This part carries stator, bearings and cable end of a flooded thruster motor. Heights from the thruster's outlet plane.
- Pod: rim at 53.5, bore 36.0 there and 35.7 at 56.5; M3 screws come down through seats at height 58, on a 24 circle at 0°, 120°, 240°; top hole 10.2 at 67 to 69; recess at 180°, 10 wide, to radius 17.5 and height 64.
- Stator: bore 10, heights 30.8 to 44.8, with a tab 1.5 wide reaching in to radius 4.3 at 180°.
- Two flanged bushes, 5.54 outside, their 9.5 flanges seated at 27.4 and 69.5.
- Turning hub: bore 36.9, rim at 49.5; ring inside up to 46.3.
- Lead: 4.8, at 180°, height 59, with a 4.5 x 1.5 O-ring; three joints 1.8 x 4, to be kept apart from one another.
- 0.36 N m, 30 N axial; winding near 80 °C; 20 bar sea water.
- 10,000 a year.

Warm windings and sea water call for PPS-GF40, which stays stiff and hardly swells. It is moulded with stock on the stator's seat and in the bore. Both are then finished in one chucking, so the 9.95 mm seat and the 5.5 mm bush bore run true to each other.

The tube's wall is 2.2 mm at the stator and at least 1.2 under the keyway, which takes the stator's tab and sets its angle. Glue on the seat carries the torque: 0.36 N m at 5 mm is 72 N, on 440 mm² only 0.2 MPa.

The flange carries a spigot for the pod and three bosses with 4 mm holes for threaded inserts. Below it a skirt dips into the hub with 0.5 mm of gap, against sand.

The lead enters a walled well through a closed 7.1 mm bore, which squeezes the O-ring by 23% and dams the resin. Each joint has its own 2 mm hole in the floor, so plastic keeps the phases apart. A 3 mm hole lets resin through to the stator.

CAD program (FreeCAD, mm):

```python
"""Motor base."""

import FreeCAD as App
import Part
from FreeCAD import Vector
from math import cos, radians, sin, tan

DRAFT, RIB_DRAFT = 0.8, 0.6
FLOOR = 2
POD_FOOT_Z = 53.5
SLIM_STRUTS, CABLE_STRUT = (60, 300), 180
DECK = 2
CUP_FLOOR_Z = 60
WELL_CIRCLE_R = 12
WELLS = 3
RIM_GAP = 0.2  # the flange stands off the pod's rim, so that the screws clamp through the bosses alone
FLANGE_R, FLANGE_Z = 18.7, 50.5
SPIGOT_R, SPIGOT_BORE_R, SPIGOT_TOP_Z = 17.85, 15.8, 56.5
SKIRT_R, SKIRT_BORE_R, SKIRT_Z = 17.9, 16.2, 47.5
TUBE_TOP_Z, TUBE_TOP_D, TUBE_SHOULDER_D, STATOR_SEAT_D, TUBE_END_Z = 69.5, 9.6, 12, 9.95, 27.4
BOSS_D = 8.4
BASE_RIB = 1.4
INSERT_D = 4
POT_END_X, POT_WIDTH, POT_WALL, POT_TOP_Z, FILL_X, FILL_D = -17.3, 7.7, 0.9, 63.5, -12, 3
LEAD_END_Z = 59
GLAND_D = 7.1
GLAND_DEPTH = 2
GLAND_LIP = 0.8
GLAND_LIP_BORE = 5.2
SPLICE_HOLE = 2
SPLICE_CIRCLE_R = 7.25
SPLICE_STEP = 22
STACK_TOP_Z = 44.8
TAB_WIDTH = 1.5
TAB_R = 4.3
KEYWAY_PLAY = 0.1
CHAMFER = 0.3
BUSH_D = 5.5


def polar(r, angle, z=0):
    return Vector(r * cos(radians(angle)), r * sin(radians(angle)), z)


def lean(length, angle=DRAFT):
    return length * tan(radians(angle))


def turned(*outline):
    """A body of revolution about z from its (radius, z) corners."""
    points = [Vector(r, 0, z) for r, z in outline]
    face = Part.Face(Part.makePolygon(points + points[:1]))
    return face.revolve(Vector(0, 0, 0), Vector(0, 0, 1), 360)


def post(d, z0, z1, draft=DRAFT):
    """A round post or core pin, d across at z0, that narrows toward z1; a negative draft widens it."""
    return turned((0, z0), (d / 2, z0), (d / 2 - lean(abs(z1 - z0), draft), z1), (0, z1))


def rectangle(x0, x1, width, z, r=0):
    """A level rectangle from x0 to x1, centred on the x axis, with corners of radius r."""
    y = width / 2
    if r == 0:
        points = [Vector(x1, y, z), Vector(x0, y, z), Vector(x0, -y, z), Vector(x1, -y, z)]
        return Part.makePolygon(points + points[:1])
    centres = [Vector(x1 - r, y - r, z), Vector(x0 + r, y - r, z), Vector(x0 + r, r - y, z), Vector(x1 - r, r - y, z)]
    corners = [[centre + polar(r, 90 * k + turn) for turn in (0, 45, 90)] for k, centre in enumerate(centres)]
    edges = []
    for k, corner in enumerate(corners):
        edges.append(Part.Arc(*corner).toShape())
        edges.append(Part.LineSegment(corner[2], corners[(k + 1) % 4][0]).toShape())
    return Part.Wire(edges)


def drafted(x0, x1, width, z0, z1, draft, r=0):
    """A block with the given rectangle at z0, that widens toward z1; a negative draft narrows it."""
    grow = lean(abs(z1 - z0), draft)
    start = rectangle(x0, x1, width, z0, r)
    end = rectangle(x0 - grow, x1 + grow, width + 2 * grow, z1, r + grow if r else 0)
    return Part.makeLoft([start, end], True, True)


def about_z(shape, angle):
    return shape.rotated(Vector(0, 0, 0), Vector(0, 0, 1), angle)


FLOOR_Z, BOSS_TOP_Z = FLANGE_Z + FLOOR, CUP_FLOOR_Z - DECK
SPLICES = [polar(SPLICE_CIRCLE_R, CABLE_STRUT + k * SPLICE_STEP, FLANGE_Z) for k in (-1, 0, 1)]
LEAD_ENTRY = App.Placement(Vector(POT_END_X, 0, LEAD_END_Z), App.Rotation(Vector(0, 0, 1), Vector(-1, 0, 0)))


def pot_block(wall, top=POT_TOP_Z, foot=FLOOR_Z):
    """The well in which the lead ends: its outside, with a wall its inside."""
    end = POT_END_X + (GLAND_DEPTH + GLAND_LIP if wall > 0 else wall)
    return drafted(end, 0, POT_WIDTH + 2 * (POT_WALL - wall), top, foot,
                   -RIB_DRAFT if wall > 0 else RIB_DRAFT, 1.5 - wall)


def gland(length=2):
    """The O-ring's seat in the well's end wall and the lead's bore behind it, carried on outward by a length."""
    r, lip, end = GLAND_D / 2, GLAND_LIP_BORE / 2, -GLAND_DEPTH - GLAND_LIP - 0.2
    body = turned((0, end), (lip, end), (lip, -GLAND_DEPTH), (r, -GLAND_DEPTH), (r, -CHAMFER),
                  (r + CHAMFER / 2, 0), (r + CHAMFER / 2, length), (0, length))
    return body.transformed(LEAD_ENTRY.toMatrix())


def floor_holes():
    """One for each splice, and one by which the stator's resin is filled in."""
    holes = [Part.makeCylinder(SPLICE_HOLE / 2, FLOOR, splice) for splice in SPLICES]
    holes.append(Part.makeCylinder(FILL_D / 2, FLOOR, Vector(FILL_X, 0, FLANGE_Z)))
    return holes


def bearing_tube():
    """The tube above the floor, without its bore."""
    r = TUBE_TOP_D / 2
    return turned((0, TUBE_TOP_Z), (r - CHAMFER / 2, TUBE_TOP_Z), (r, TUBE_TOP_Z - CHAMFER),
                  (r + lean(TUBE_TOP_Z - FLOOR_Z), FLOOR_Z), (0, FLOOR_Z))


def keyway():
    x = -(TAB_R - KEYWAY_PLAY)
    return drafted(x - 2, x, TAB_WIDTH + KEYWAY_PLAY, STACK_TOP_Z, TUBE_END_Z - 1, RIB_DRAFT)


def base_moulding():
    """The base without its bore."""
    base = turned((0, TUBE_END_Z), (STATOR_SEAT_D / 2 - CHAMFER, TUBE_END_Z), (STATOR_SEAT_D / 2, TUBE_END_Z + CHAMFER),
                  (STATOR_SEAT_D / 2, STACK_TOP_Z),
                  (TUBE_SHOULDER_D / 2, STACK_TOP_Z), (TUBE_SHOULDER_D / 2 + lean(FLANGE_Z - STACK_TOP_Z), FLANGE_Z),
                  (SKIRT_BORE_R - lean(3), FLANGE_Z), (SKIRT_BORE_R, SKIRT_Z), (SKIRT_R, SKIRT_Z), (SKIRT_R + lean(3), FLANGE_Z),
                  (FLANGE_R, FLANGE_Z), (FLANGE_R - lean(3), POD_FOOT_Z - RIM_GAP), (SPIGOT_R, POD_FOOT_Z - RIM_GAP),
                  (SPIGOT_R - 0.15, SPIGOT_TOP_Z - 0.5), (SPIGOT_R - 0.6, SPIGOT_TOP_Z),
                  (SPIGOT_BORE_R, SPIGOT_TOP_Z), (SPIGOT_BORE_R - lean(4), FLOOR_Z), (0, FLOOR_Z))
    base = base.fuse(pot_block(0)).removeSplitter()
    base = base.cut(pot_block(POT_WALL))
    base = base.fuse(bearing_tube()).removeSplitter()

    def rib(r, length, width, angle):
        return about_z(drafted(r - length / 2, r + length / 2, width, SPIGOT_TOP_Z, FLOOR_Z, DRAFT), angle)

    well_angles = [k * 360 / WELLS for k in range(WELLS)]
    ribs = [rib(WELL_CIRCLE_R + 2.5, 3.4, BOSS_D - 3, angle) for angle in well_angles]
    ribs += [rib(WELL_CIRCLE_R / 2, 5, BASE_RIB, angle) for angle in well_angles]
    ribs += [rib(10.2, 12, BASE_RIB, angle) for angle in SLIM_STRUTS]
    base = base.fuse(ribs).removeSplitter()

    wells = [polar(WELL_CIRCLE_R, angle) for angle in well_angles]
    base = base.fuse([post(BOSS_D, BOSS_TOP_Z, FLOOR_Z, -DRAFT).translated(well) for well in wells]).removeSplitter()
    base = base.cut([post(INSERT_D, BOSS_TOP_Z, FLOOR_Z - 0.5, 0).translated(well) for well in wells])
    for room in [gland()] + floor_holes() + [keyway()]:
        base = base.cut(room)
    return base.removeSplitter()


def make_motor_base():
    bore = turned((0, TUBE_END_Z), (BUSH_D / 2 + CHAMFER, TUBE_END_Z), (BUSH_D / 2, TUBE_END_Z + CHAMFER),
                  (BUSH_D / 2, TUBE_TOP_Z - CHAMFER), (BUSH_D / 2 + CHAMFER, TUBE_TOP_Z), (0, TUBE_TOP_Z))
    return base_moulding().cut(bore).removeSplitter()


result = make_motor_base()
Part.show(result)
```
